When a torch neck is swapped on a welding robot, the new one must point at the same spot. This part is the neck's rear end, which makes that joint and carries 232 A continuous equivalent.

Datum: the mouth of the brass seat in the torch, z toward the arc.

- Seat: taper 1:10, 20.4 mm at the mouth, 24 mm deep. A slot 3.02 mm wide and 5 mm deep opens at the mouth, for a pin of 3 x 8 mm. The pin may reach 13 mm from the axis.
- Neck: a copper tube, 16 mm outside, which starts at z = 2 and must be joined for good.
- An insulating bush with 26.2 and 20.2 mm bores presses the part home from the front, on a face at z = 5, and covers it up to z = 12.
- Gas and the wire's liner, with a nipple just under 8 mm, pass through the middle.

1,500 a year, plus spares.

A taper centres the neck without play and gives a large contact for the current, so the seat decides the shape: 23 mm of 1:10 taper, from 18.1 to 20.4 mm. That is about 1,390 mm² of contact, or 0.17 A/mm².

The collar, 26 mm across and 4 mm thick, takes the clamping force. It stays 1 mm off the seat's mouth, so that the taper seats and not the collar.

A taper alone does not fix the angle. A reamed 3 mm hole, 2.5 mm behind the mouth, holds the pin that enters the slot.

In front, a 20 mm neck with a 16.1 mm bore, 10 mm deep, receives the copper tube for soldering. Its wall has 110 mm², good for 2.1 A/mm². An 8 mm bore carries gas and liner through the rest. Brass solders well, matches the seat and is turned from both ends.

The part in build123d (millimetres):

```python
"""Neck cone.

z = 0 is the small end of the taper, 23 mm behind the seat's mouth; z looks toward the arc.
SEAT_X, NECK_X, NUT_END and KEY_PIN_X count from the robot's tool face, 214 mm behind the mouth.
"""

import math
from collections import namedtuple
from build123d import *

LEAD_IN = 0.5
SEAT_X = 214
NECK_X = 216
NUT_END = 226
TORCH_D = 26
KEY_PIN = (3, 8)
KEY_PIN_X = 211.5
NECK_D = 20
CORE_D = 16
WAYS = {"+X": ((1, 0, 0), (0, 1, 0)), "-X": ((-1, 0, 0), (0, 1, 0)), "+Y": ((0, 1, 0), (1, 0, 0)),
        "-Y": ((0, -1, 0), (1, 0, 0)), "+Z": ((0, 0, 1), (1, 0, 0)), "-Z": ((0, 0, -1), (1, 0, 0))}


def at(way, x=0, y=0, z=0):
    """A frame whose z looks that way."""
    return Plane((x, y, z), WAYS[way][1], WAYS[way][0]).location


def up(height):
    return Pos(0, 0, height)


def corners(x0, x1, y0, y1, r=0):
    return [(x0, y0, r), (x1, y0, r), (x1, y1, r), (x0, y1, r)]


def oblong(w, h, r=0, x=0, y=0):
    return corners(x - w / 2, x + w / 2, y - h / 2, y + h / 2, r)


def closed(bends):
    """A face from corners, each a point or the three points of an arc, joined by lines."""
    edges = []
    for here, following in zip(bends, bends[1:] + bends[:1]):
        if len(here) == 3:
            edges.append(Edge.make_three_point_arc(*here))
        if (following[0] - here[-1]).length > 1e-6:
            edges.append(Edge.make_line(here[-1], following[0]))
    face = Face(Wire(edges))
    return face if face.normal_at().Z > 0 else closed([b[::-1] for b in bends[::-1]])


def outline(points):
    """A polygon of (x, y) or (x, y, corner radius)."""
    tips, bends = [Vector(*p[:2]) for p in points], []
    for k, (tip, point) in enumerate(zip(tips, points)):
        r = point[2] if len(point) > 2 else 0
        a, b = (tips[k - 1] - tip).normalized(), (tips[(k + 1) % len(tips)] - tip).normalized()
        half = math.radians(a.get_angle(b)) / 2
        bends.append([tip + a * (r / math.tan(half)), tip + (a + b).normalized() * (r / math.sin(half) - r), tip + b * (r / math.tan(half))] if r else [tip])
    return closed(bends)


def steps_outline(steps, inside=False, edge=LEAD_IN):
    """(r, z) along turned steps, each (d, length) or a cone (d, d, length), with the outer corners chamfered."""
    points, z = [], 0
    for k, step in enumerate(steps):
        r0, r1, length = step[0] / 2, step[-2] / 2, step[-1]
        for r, here, way, other in ((r0, z, 1, steps[k - 1][-2] if k else None), (r1, z + length, -1, steps[k + 1][0] if k + 1 < len(steps) else None)):
            side = 1 if inside else -1
            proud = r0 == r1 and r > 0 and edge and (other is None or (other / 2 - r) * side > edge + 0.2)
            points += [(r + side * edge, here), (r, here + way * edge)][::way] if proud else [(r, here)]
        z += length
    return [p for k, p in enumerate(points) if not k or math.dist(p, points[k - 1]) > 1e-6]


Round = namedtuple("Round", "outer inner edge", defaults=(None, LEAD_IN))


def length_of(shape):
    return sum(step[-1] for step in shape.outer)


def half_section(shape):
    """The face that is revolved about z to give a turned piece."""
    inner = steps_outline(shape.inner or [(0, length_of(shape))], True, shape.edge)
    return Plane.XZ * outline(steps_outline(shape.outer, False, shape.edge) + inner[::-1])


Cut = namedtuple("Cut", "kind place d depth more", defaults=(None,))
POINT = math.tan(math.radians(20)) / 2  # a 140 degree drill point, in diameters


def drilled(places, d, depth):
    return [Cut("drill", p, d, depth) for p in places]


def reamed(places, d, depth):
    return drilled(places, d - 0.2, depth + 1) + [Cut("ream", p, d, depth) for p in places]


def removed(cut):
    r, floor = cut.d / 2, -cut.depth
    if cut.kind in ("face", "pocket"):
        return cut.place * Solid.extrude(outline(oblong(*cut.more)) if cut.kind == "face" else cut.more, (0, 0, floor))
    section = {"drill": [(0, floor - POINT * cut.d), (r, floor), (r, 0)], "sink": [(0, floor), (r, 0)],
               "seat": [(0, floor), (r, floor), (r, -LEAD_IN), (r + LEAD_IN, 0)]}.get(cut.kind, [(0, floor), (r, floor), (r, 0)])
    return cut.place * Solid.revolve(Plane.XZ * outline(section + [(0, 0)]), 360, Axis.Z)


def machine(cuts):
    """Takes the features off the part that is being built."""
    milled = [[cut] for cut in cuts if cut.more is not None]
    patterns = [[cut for cut in cuts if cut.kind in kinds] for kinds in (("spotface", "sink"), ("tap", "ream"), ("drill",))]
    for batch in filter(None, milled + patterns):
        add([removed(cut) for cut in batch], mode=Mode.SUBTRACT, clean=False)


NECK_CONE = Round([(18.1, 20.4, 23), (20.4, 1), (TORCH_D, 4), (NECK_D, 7)], [(8, 25), (CORE_D + 0.1, NUT_END - NECK_X)], 0.3)
NECK_CONE_X = SEAT_X - NECK_CONE.outer[0][-1]
KEY_PIN_FOOT = TORCH_D / 2 - KEY_PIN[1] - 0.1
NECK_CONE_CUTS = reamed([at("+X", 10.2, 0, KEY_PIN_X - NECK_CONE_X)], KEY_PIN[0], 10.2 - KEY_PIN_FOOT)
shape = NECK_CONE
cuts = NECK_CONE_CUTS
start = 0

with BuildPart() as part:
    revolve(up(start) * half_section(shape), Axis.Z)
    machine(cuts)

result = part.part
```
